An operator in wet gloves opens and shuts this cap at every refill of a drone's pesticide tank. Datum: the neck's upper rim, z = 0.

The neck is 103 mm outside with a 95 mm bore. Its outside thread has 6 mm pitch, two turns, a crest 107 mm across and 1.8 mm wide with 10° flanks; the crest's middle climbs from z -17 to z -5. The tank's top lies at z -25. On it lies the neck's weld flange, 107.2 mm across, whose top rises from z -23.6 at its edge to z -23.2 at the neck. A sponge gasket, 104.2 x 90 x 3 mm, stays in the cap and is squeezed by 1 mm, which takes about 60 N.

A breather valve snaps into a 6 mm hole through a 2.5 mm wall at the centre; its head is 14 mm across and 2.5 mm high, and should be safe from knocks. It opens at 15 mbar, so pressure adds only about 11 N. Sun, dust, chemicals. One per aircraft, 500 a year, which will not pay for a complicated tool.

Polypropylene stands up to the chemicals and moulds well. Plain polypropylene turns brittle in the sun and would crack, so the cap must be moulded in a UV-stabilised grade. An inside thread normally needs a mould that unscrews, which 500 a year does not repay. So the cap is moulded with a plain, drafted bore, and the thread is cut on a lathe afterwards.

The bore is 103.6 mm, 0.3 mm clear of the neck all round. The groove is square, 2.8 mm wide and 107.6 mm across, so it runs freely over the 1.8 mm crest with some grit in it. Above it a turned relief lets the tool run out.

The cap is 112 mm across, 115 mm over its ribs, and 27 mm high, and its rim stops 2.5 mm above the tank and 0.8 mm above the weld flange. Twelve upright ribs give wet gloves a hold. The top is 2.5 mm thick, to suit the valve, and dished 6 mm deep over 76 mm, so the valve's head lies below the edge. The gasket sits in the ring outside the dish, held by the slightly smaller bore.

The part in FreeCAD (millimetres):

```python
"""Filler cap."""

import math
import FreeCAD as App
import Part
from FreeCAD import Vector

NECK_Z = 390
MOUTH_D = 103
MOUTH_Z = 415
CAP_D, CAP_H, CAP_T, CAP_DISH_D, CAP_DISH, CAP_RIBS, CAP_PITCH = 112, 27, 2.5, 76, 6, 12, 6
THREAD_DEPTH, THREAD_CREST, THREAD_FLANK, THREAD_Z, THREAD_TURNS, THREAD_PLAY = 2, 1.8, 10, 8, 2, 0.3
CAP_BORE, CAP_GROOVE_D, CAP_GROOVE_W, CAP_RELIEF = MOUTH_D + 2 * THREAD_PLAY, MOUTH_D + 2 * (THREAD_DEPTH + THREAD_PLAY), 2.8, (-8.5, -2)  # the cap's square thread is cut after moulding
CAP_RELIEF_D = CAP_GROOVE_D + 0.2
GASKET_T = 3
GASKET_SQUEEZE = 1
VENT_D = 6
UP = Vector(0, 0, 1)
XZ = App.Placement(Vector(0, 0, 0), App.Rotation(Vector(1, 0, 0), 90))


def tan(degrees):
    return math.tan(math.radians(degrees))


def outline(points, plane):
    """A polygon on a plane; a third number rounds that corner."""
    corners = [plane.multVec(Vector(p[0], p[1], 0)) for p in points]
    bends = []
    for a, b, c, p in zip(corners[-1:] + corners, corners, corners[1:] + corners[:1], points):
        r = p[2] if len(p) > 2 else 0
        u, v = (a - b).normalize(), (c - b).normalize()
        half = u.getAngle(v) / 2
        middle = b + (u + v).normalize() * (r / math.sin(half) - r)
        bends.append((r, b + u * (r / math.tan(half)), middle, b + v * (r / math.tan(half))))
    edges = []
    for (r, start, middle, end), following in zip(bends, bends[1:] + bends[:1]):
        if r:
            edges.append(Part.Arc(start, middle, end).toShape())
        edges.append(Part.LineSegment(end, following[1]).toShape())
    return Part.Wire(edges)


def turn(points):
    """Revolves (radius, z) points about the z axis."""
    return Part.Face(outline(points, XZ)).revolve(Vector(0, 0, 0), UP, 360)


NECK_H = MOUTH_Z - NECK_Z


def thread_turn(crest, width, z):
    """One turn of the filler's thread: a ridge whose crest has that radius and width, beginning at height z."""
    foot, half = crest - THREAD_DEPTH - 0.4, width / 2
    helix = Part.Wire(Part.makeHelix(CAP_PITCH, CAP_PITCH, crest))
    profile = outline([(foot, -half), (crest, -half), (crest, half), (foot, half)], XZ)
    return helix.makePipeShell([profile], True, True).translated(Vector(0, 0, z))


CAP_CEILING = GASKET_T - GASKET_SQUEEZE
CAP_TOP = CAP_CEILING + CAP_T
CAP_GROOVE_Z = THREAD_Z - NECK_H - 2 * CAP_PITCH + (CAP_GROOVE_W - THREAD_CREST) / 2 - (THREAD_DEPTH - THREAD_PLAY) * tan(THREAD_FLANK) - 0.03


def cap_form():
    """z = 0 is the tank's mouth."""
    r, dish, rim = CAP_D / 2, CAP_DISH_D / 2, CAP_TOP - CAP_H
    body = turn([(0, rim), (r + 0.3, rim), (r - 0.2, CAP_TOP, 4), (dish, CAP_TOP, 3), (dish - 4, CAP_TOP - CAP_DISH, 2), (0, CAP_TOP - CAP_DISH)])
    height = CAP_H - 7
    sections = []
    for z, inset in ((rim, 0), (rim + height, height * tan(1))):
        x, y, corner = 3 / 2 - inset, 5 / 2 - inset, 1 - inset
        middle = App.Placement(Vector(r + 0.2, 0, z), App.Rotation())
        sections.append(outline([(-x, -y, corner), (x, -y, corner), (x, y, corner), (-x, y, corner)], middle))
    rib = Part.makeLoft(sections, True, True)
    ribs = [rib.rotated(Vector(0, 0, 0), UP, i * 360 / CAP_RIBS) for i in range(CAP_RIBS)]
    return body.multiFuse(ribs).removeSplitter()


def cap_room():
    dish, rim = CAP_DISH_D / 2, CAP_TOP - CAP_H
    room = turn([(0, rim), (CAP_BORE / 2 + CAP_H * tan(0.65), rim), (CAP_BORE / 2, CAP_CEILING), (dish + 1.4, CAP_CEILING), (dish - 2.6, CAP_CEILING - CAP_DISH, 3), (0, CAP_CEILING - CAP_DISH)])
    vent = Part.makeCylinder(VENT_D / 2, CAP_TOP - CAP_DISH - rim, Vector(0, 0, rim))  # for the relief valve
    return room.fuse(vent).removeSplitter()


cap = cap_form().cut(cap_room())
cap = cap.cut(turn([(r, z) for r, heights in ((CAP_BORE / 2 - 1, CAP_RELIEF), (CAP_RELIEF_D / 2, CAP_RELIEF[::-1])) for z in heights]))
for i in range(THREAD_TURNS + 2):
    cap = cap.cut(thread_turn(CAP_GROOVE_D / 2, CAP_GROOVE_W, CAP_GROOVE_Z + i * CAP_PITCH))

result = cap
Part.show(result)
```
